- Seals the face between a round plug and its socket's rim, outdoors, to IP67.
- Sits against a flat flange, 90 mm across. Notches in the flange's edge reach in to 43.55 mm radius.
- Surrounds a shroud 69.5 mm in diameter with a key stub 7.7 mm wide and 6.1 mm high, which stands 1.8 mm forward from the flange.
- The socket's rim presses on its front at about 85 mm diameter.
- Thrust available from a hand-turned ring: about 100 N.
- It must stay on the shroud while the plug is open for wiring, and go on over the shroud's front, key included.
- Needed: 20,000 a year.

The thrust is the tight point. Spread over a flat ring of this size, about 2,200 mm², 100 N gives 0.05 MPa, too little to close on a moulded surface. I therefore make a sheet 1.8 mm thick and stand it on a ridge 1.2 mm high at 85 mm diameter, right under the socket's rim. The ridge tapers from 1.3 to 0.5 mm, so its tip starts at 100 / (π × 85 × 0.5) = 0.75 MPa.

The material is soft chloroprene, 40 Shore A, which stands weather and stretches over the shroud. The hole is 68.5 mm, 1 mm under the shroud, so the gasket holds itself on. A cut-out drops 0.6 mm over the key stub, which sets its angle. The outside is 87 mm as moulded. Stretched on the shroud it grows by about 0.9 mm, so its edge laps the flange's notches by about 0.4 mm; the ridge's tip, then out to 43.2 mm radius, still lands on the flange. Compression moulding suits the shape: one side is flat and makes the parting face.

CAD program (FreeCAD, mm):

```python
"""Face gasket. 40 Shore A. It stands on a narrow ridge under the socket's rim, so that a hand on the ring squeezes it by 0.45.
Drawn face down: z = 0 is the front face, and the ridge points up, toward the flange."""

import FreeCAD as App
import Part
from FreeCAD import Vector

SHROUD_R = 34.75
KEY_W, KEY_H = 7.5, 6
GASKET_R, GASKET_T = 43.5, 3
RIDGE_R, RIDGE_H, RIDGE_W = 42.5, 1.2, (1.3, 0.5)  # sealing ridge on the gasket's back, at root and tip
RUBBER_TIGHT = 0.5


def turned(*corners):
    """A solid of revolution about z through corners (r, z)."""
    points = [Vector(r, 0, z) for r, z in corners]
    section = Part.Face(Part.makePolygon(points + points[:1]))
    return section.revolve(Vector(0, 0, 0), Vector(0, 0, 1), 360)


def key_outline():
    r = KEY_W / 2
    x0, x1 = SHROUD_R - KEY_H + r, SHROUD_R + KEY_H - r
    return Part.Face(Part.Wire([
        Part.LineSegment(Vector(x0, -r, 0), Vector(x1, -r, 0)).toShape(),
        Part.Arc(Vector(x1, -r, 0), Vector(x1 + r, 0, 0), Vector(x1, r, 0)).toShape(),
        Part.LineSegment(Vector(x1, r, 0), Vector(x0, r, 0)).toShape(),
        Part.Arc(Vector(x0, r, 0), Vector(x0 - r, 0, 0), Vector(x0, -r, 0)).toShape(),
    ]))


sheet, (root, tip) = GASKET_T - RIDGE_H, RIDGE_W
part = Part.makeCylinder(GASKET_R, sheet)
part = part.cut(Part.makeCylinder(SHROUD_R - RUBBER_TIGHT, sheet))
part = part.cut(key_outline().extrude(Vector(0, 0, sheet)))
ridge = turned((RIDGE_R - root / 2, sheet), (RIDGE_R + root / 2, sheet), (RIDGE_R + tip / 2, GASKET_T), (RIDGE_R - tip / 2, GASKET_T))

result = part.fuse(ridge).removeSplitter()
Part.show(result)
```
